Where a robot's cable chain ends, a flat steel guard covers the cables' turn into the machine. The guard has a mounting plate, two parallel cheeks and this part, which closes the gap between the cheeks. Datum: the mounting plate's front face and the cheeks' lower edge.

- Cheeks: 2 mm sheet, outer faces 100 apart.
- Each cheek reaches 288 out and 318 up. Its outer top corner is rounded to an 80 radius.
- Close the top and the outer side, flush with the cheeks' edges. The bottom stays open for the chain.
- The cables inside must meet no sharp edge or inward corner.
- One cheek carries the chain's end, about 15 kg.
- Weld spatter falls from above.
- Each machine has two guards, so 40 a year.

Spatter falls on the top and the round corner, so I don't want a seam there. One strip covers both sides: laser-cut from 2 mm S235 and bent once through 90°.

It is 96 mm wide and fits between the two 2 mm cheeks, which makes up the 100 mm. The straight legs are 208 mm and 238 mm. With the 80 mm corner they end exactly at the mounting plate and at the cheeks' lower edge.

The inner bend radius is 78 mm, so the outside follows the cheeks' 80 mm corner and the cables see only a smooth curve. The flat strip is about 208 + 79 × π / 2 + 238 = 570 mm long.

Welded to both cheeks, the strip ties them into a box, which keeps the loaded cheek from folding under the chain. The same sheet thickness as the cheeks makes for even welds.

The part in build123d (millimetres):

```python
"""Guard rim, drawn upside down: the origin lies on the mounting plate's front face at the cheeks' top edge, midway between them; X points out from the plate and Z down."""

from collections import namedtuple
from build123d import *

BACK = (0, 1, 0)
FRONT = (0, -1, 0)
HERE = Location()
Fold = namedtuple("Fold", "legs angles radius thickness width")
GUARD_W, GUARD_H, GUARD_DEEP, GUARD_R, GUARD_T, GUARD_BACK_T = 292, 318, 100, 80, 2, 4
GUARD_RIM = Fold((GUARD_W - GUARD_BACK_T - GUARD_R, GUARD_H - GUARD_R), (90,), GUARD_R - GUARD_T, GUARD_T, GUARD_DEEP - 2 * GUARD_T)


def block(x0, x1, y0, y1, z0, z1, mode=Mode.ADD, places=(HERE,)):
    with Locations(*[p * Pos(x0, y0, z0) for p in places]):
        Box(x1 - x0, y1 - y0, z1 - z0, align=Align.MIN, mode=mode)


def legs_of(fold):
    """Where each flat leg of a folded strip begins."""
    frames = [HERE]
    for leg, angle in zip(fold.legs, fold.angles):
        pivot = fold.radius + fold.thickness if angle > 0 else -fold.radius
        frames.append(frames[-1] * Pos(leg, 0, pivot) * Rot(0, -angle, 0) * Pos(0, 0, -pivot))
    return frames


def folded(fold):
    half, t = fold.width / 2, fold.thickness
    for frame, leg, angle in zip(legs_of(fold), fold.legs, (*fold.angles, 0)):
        block(0, leg, -half, half, 0, t, places=[frame])
        if angle:
            end = Face(Wire.make_polygon([(leg, -half, 0), (leg, half, 0), (leg, half, t), (leg, -half, t)]))
            pivot = Axis((leg, 0, fold.radius + t), FRONT) if angle > 0 else Axis((leg, 0, -fold.radius), BACK)
            add(frame * Solid.revolve(end, abs(angle), pivot))


with BuildPart() as p:
    folded(GUARD_RIM)

result = p.part
```
